This sliding catch holds a device on a 35 mm rail. D is mm below the rail's middle, B is mm behind its face.

- Rail: lower edge at D17.05 to D17.65, lip 1 mm thick. The latch must snap past it when pressed on, then hold without play.
- Guide: T-shaped, D28 to D38.5; head 13.4 mm wide from B1.5 to B3.2, neck 11.2 mm.
- A pocket in the head, 8.4 mm wide, D29.5 to D37, can keep the latch on.
- Spring: 3.2 mm across, from D28 to D19, centred at B1.7; 5.5 N at rest, 15 N after 2.5 mm.
- A housing nib, 1.3 mm wide and 2.9 to 4.2 mm left of centre, reaches B2.2 from D17.9 to D20.9.
- Room: 17.5 mm wide, from the housing's back at B0 to B7; at rest no lower than D45.
- A screwdriver from below releases it.
- 100,000 a year.

The latch slides, snaps and carries a spring, so it is injection moulded in PA6 with 30 % glass. It is 17.2 mm wide and 27.7 mm long.

A ramp of about 45° lets the rail push it down. The widest rail needs 2.35 mm; the channel's end stops it at 2.5 mm. In front of the tip a wedge rests on the lip's edge, and the spring drives it in, which takes up the rail's tolerance. The tip always overlaps the lip by about 1.45 mm.

Two lips reach in front of the T's head. Windows beneath them let the mould form them without slides. A tongue 4 mm wide and 0.85 mm thick carries a barb for the pocket. It bends 0.7 mm on fitting: 1.5 x 0.85 x 0.7 / 7.9² = 1.4 % strain.

A groove clears the nib. The eye, 4.6 x 2.1 mm, takes the screwdriver and lies at the low end, D39.5 to D41.6.

The part in build123d (millimetres):

```python
"""Rail latch. Drawn on its back: X is to the right seen from the front, Y is -D, and Z is 5.5 - B, toward the front.

The points of LATCH_RAMP and LATCH_WEDGE are (B, -D).
"""

from build123d import *

PITCH = 17.5
BACK = 5.5
WALL = 1.5
DRAFT = 0.5
PLAY = 0.25
SIDE = PITCH / 2
RAIL_LIP = 1.2
GUIDE, GUIDE_X, GUIDE_Y, NECK_X, NECK_Y = (-38.5, -28), 6.7, 3.2, 5.6, 1.5
NIB_W = 1.3
CATCH = GUIDE[1] - WALL
LATCH_X, LATCH_TIP, LATCH_END, LATCH_TRAVEL = 8.6, -15.3, -43, 2.5
LATCH_RAMP = [(1.8, LATCH_TIP), (BACK, -19.2)]
LATCH_WEDGE = [(0, -18), (RAIL_LIP, -16.5)]  # the spring drives it against the rail's lower edge
LATCH_BED, LATCH_LIP, TONGUE_W, TONGUE_T = BACK - GUIDE_Y - 0.1, BACK - NECK_Y + 0.1, 4, 0.85
LIP_X, LIP_Z = (NECK_X + 0.2, GUIDE_X + PLAY), (GUIDE[0] + 0.5, GUIDE[1] - 0.5)
COIL_D = 3.2
COIL_L = 9
SCREW_X = -4.2


def rect(us, vs, mode=Mode.ADD):
    """A rectangle between two pairs of coordinates."""
    (u0, u1), (v0, v1) = sorted(us), sorted(vs)
    Polygon((u0, v0), (u1, v0), (u1, v1), (u0, v1), align=None, mode=mode)


def drafted(amount, mode=Mode.ADD):
    """Extrudes the last sketch along Z with the mould's draft."""
    solids = []
    for prism in extrude(amount=amount, mode=Mode.PRIVATE).solids():
        root, *walls, _ = prism.faces().sort_by(Axis.Z, reverse=amount < 0)
        solids.append(prism.draft(walls, Plane(root.center(), z_dir=(0, 0, amount)), DRAFT))
    add(solids, mode=mode)


bed, high, slot, stop = LATCH_BED, BACK - 0.1, LIP_X[1], GUIDE[1] + LATCH_TRAVEL
with BuildPart() as latch:
    with BuildSketch() as outline:
        rect((-LATCH_X, LATCH_X), (LATCH_END, LATCH_TIP))
        fillet(outline.vertices().group_by(Axis.Y)[0], 1)
    drafted(high)
    with BuildSketch(Plane.YZ):  # ramp and catch for the rail's lower lip; the low end with the eye
        Polygon(*[(z, BACK - y) for y, z in LATCH_RAMP], (LATCH_TIP, 0), align=None)
        Polygon(*[(z, BACK - y) for y, z in LATCH_WEDGE], (LATCH_TIP, BACK - RAIL_LIP), (LATCH_TIP, BACK), align=None)
        rect((LATCH_END, GUIDE[0] - 0.5), (BACK - NECK_Y, BACK))
    extrude(amount=SIDE, both=True, mode=Mode.SUBTRACT)
    with BuildSketch(Plane.XY.offset(high)):  # channel for the guide, spring seat, groove for the nib and a coring
        rect((-slot, slot), (LATCH_END - 1, stop))
        rect((-COIL_D / 2 - 0.2, COIL_D / 2 + 0.2), (stop, GUIDE[1] + COIL_L))
        rect((SCREW_X - 0.4, SCREW_X + NIB_W + 0.3), (stop, LATCH_TIP + 1))
        rect((3.2, slot), (stop + WALL, GUIDE[1] + COIL_L))
    drafted(bed - high, Mode.SUBTRACT)
    with BuildSketch():  # screwdriver eye; windows under the lips and round the tongue
        rect((-2.3, 2.3), (LATCH_END + 1.4, GUIDE[0] - 1))
        for side in (1, -1):
            rect([side * x for x in LIP_X], LIP_Z)
        rect((-TONGUE_W / 2 - 1, TONGUE_W / 2 + 1), LIP_Z)
    extrude(amount=high, mode=Mode.SUBTRACT)
    with BuildSketch(Plane.XY.offset(LATCH_LIP)):  # lips in front of the T's head
        for side in (1, -1):
            rect([side * x for x in LIP_X], LIP_Z)
    extrude(amount=high - LATCH_LIP)
    with BuildSketch(Plane.YZ):  # the tongue's barb keeps the latch on its guide
        Polygon((LIP_Z[0], bed - TONGUE_T), (CATCH - 0.05, bed - TONGUE_T), (CATCH - 0.05, bed + 0.8), (CATCH - 0.6, bed + 0.8),
                (CATCH - 2.4, bed), (LIP_Z[0], bed), align=None)
    extrude(amount=TONGUE_W / 2, both=True)

result = latch.part
```
